At the lower end of a magnetically levitated rotor, one fastener clamps a thrust disc to the spindle and also serves as the surface from which an eddy-current sensor reads the rotor's height. Take the disc's lower face as datum. The disc's bore is 12 mm. The spindle ends 0.5 mm inside it, with an M6 hole 13 mm deep whose first 2 mm are cleared to 6.6 mm. The sensor is 5 mm across, on the axis, 4.5 mm below the datum, and wants a 0.5 mm gap. All this turns at 50,000 rpm in vacuum, inside a magnet's 22 mm bore. One per pump makes 400 a year.

The sensor needs a plain face that the magnet round it does not magnetise, so I take 316L and turn the screw in one piece.

Its head is 4 mm thick, which puts the face 0.5 mm from the sensor. At 18 mm across it overlaps the disc's 12 mm bore by 3 mm a side, or 2 mm at its flats, so it clamps the disc and not the spindle's end. It still clears the magnet's bore by 2 mm. The face has no slot or socket, which the sensor would read; two flats 16 mm apart take the spanner instead.

The M6 shank is 11 mm long. Less the 0.5 mm step and the 2 mm relief, 8.5 mm engages, and the end stays clear of the hole's bottom. Nothing in the screw's shape keeps it from working loose, and half a turn back would bring the head onto the sensor, so I have the thread locked with vacuum epoxy when it is fitted. The epoxy goes on the thread only, since the head must seat on the bare disc, and it cures before the rotor is run. To take the disc off later, the head is warmed until the epoxy gives; the threads are then cleaned and locked afresh. The head's rim moves at only 47 m/s, so its own stress is small.

CAD program (FreeCAD, mm):

```python
"""Target screw. Clamps the thrust disc; its plain, unmagnetic head is the axial sensor's target.

Drawn head up, the other way up than in the pump: z = 0 is the disc's lower face, and z grows towards the sensor.
"""

import FreeCAD as App
import Part
from FreeCAD import Vector

TARGET_D = 18
TARGET_AF = 16
TARGET_T = 4
TARGET_THREAD = 6  # locked with vacuum epoxy when fitted
TARGET_L = 11


def section(*corners):
    """Half section of a round piece from corners (diameter, height); a third number is a chamfer."""
    points = [Vector(0, corner[0] / 2, corner[1]) for corner in corners]
    outline = []
    for i, corner in enumerate(corners):
        point = points[i]
        if len(corner) == 3:
            for neighbour in (points[i - 1], points[(i + 1) % len(points)]):
                outline.append(point + (neighbour - point).normalize() * corner[2])
        else:
            outline.append(point)
    return Part.Face(Part.makePolygon(outline + outline[:1]))


def flats(across, outside, height):
    """What two flats take off a round piece."""
    return [
        Part.makeBox(outside, outside, height, Vector(-outside / 2, y, 0))
        for y in (across / 2, -across / 2 - outside)
    ]


screw = section(
    (0, -TARGET_L),
    (TARGET_THREAD, -TARGET_L, 0.7),
    (TARGET_THREAD, 0),
    (TARGET_D, 0),
    (TARGET_D, TARGET_T, 0.3),
    (0, TARGET_T),
).revolve(Vector(0, 0, 0), Vector(0, 0, 1), 360)
for flat in flats(TARGET_AF, TARGET_D, TARGET_T):
    screw = screw.cut(flat)

result = screw
Part.show(result)
```
